An air piston's end position is set from outside by a screw through the cylinder cover, and locked. Depths in mm, inward from the cover's outer face.

- The cover has an M8 x 1 thread, 9.5 long.
- The tip must be adjustable from 10.2 to 19.5 deep, turned from outside.
- A 1.6 seal washer and a 7 high lock nut sit on the outer face; the nut must have full thread at every setting.
- The piston pushes on the tip with up to 250 N, and the end position must not drift with pressure or time.
- A soft pad first takes the blow. It is 3.7 across and 4.0 long, with a hole through it and a 4.6 bead, 0.95 long, at its back. It must stand 0.5 proud and stay in without glue.
- Inside is air at 0.7 MPa, sometimes moist.
- Two per unit make 20,000 a year.

Length first: 19.5 inside, 1.6 of washer and 7 of nut make 28.1 mm, so the bolt is 30 mm. It has no head, only a 4 mm hexagon socket, so the nut and washer pass over it.

The tip is a cup, 4 mm across and 3.5 mm deep, which leaves 0.5 mm of the pad standing out. An undercut at its floor, 4.8 mm across and 1 mm wide, catches the pad's bead. Once the pad is pressed flush, the piston rests on the steel rim, so rubber creep can't shift the end position. The rim has about 17.6 mm², so 250 N gives 14 MPa. Beside the undercut, 1 mm of steel remains under the thread's root.

At 20,000 a year cold heading forms socket and cup without chips, and the thread is rolled. Only the undercut is turned. 23MnB4 heads well and hardens; zinc keeps off rust.

CAD program (build123d, mm):

```python
"""Adjusting bolt. Its tip is z = 0, its socket on top."""

from build123d import *

EDGE = 0.3  # broken edges and small lead-ins
BOLT_M = 8
BOLT_L = 30
BOLT_CHAMFER, BOLT_KEY, BOLT_SOCKET_L = 0.7, 4, 4.5  # for a 4 mm ISO 2936 key
CUP_D, CUP_L, CUP_GROOVE_D, CUP_GROOVE_W = 4, 3.5, 4.8, 1  # the pad's seat in the bolt's tip, undercut at its floor; its rim is the end stop
UP = (Align.CENTER, Align.CENTER, Align.MIN)


def turned(profile):
    """A solid of revolution about z from (radius, z) corners."""
    with BuildPart() as part:
        with BuildSketch(Plane.XZ) as section:
            with BuildLine():
                Polyline(*profile, close=True)
            make_face()
        revolve(section.sketch, Axis.Z)
    return part.part


cup = turned([(0, 0), (CUP_D / 2 + EDGE, 0), (CUP_D / 2, EDGE), (CUP_D / 2, CUP_L - CUP_GROOVE_W), (CUP_GROOVE_D / 2, CUP_L - CUP_GROOVE_W), (CUP_GROOVE_D / 2, CUP_L), (0, CUP_L)])
with BuildPart() as bolt:
    Cylinder(BOLT_M / 2, BOLT_L, align=UP)
    chamfer(bolt.edges().filter_by(GeomType.CIRCLE), BOLT_CHAMFER)
    add(cup, mode=Mode.SUBTRACT)
    with BuildSketch(Plane.XY.offset(BOLT_L)):
        RegularPolygon(BOLT_KEY / 2, 6, major_radius=False)
    extrude(amount=-BOLT_SOCKET_L, mode=Mode.SUBTRACT)

result = bolt.part
```
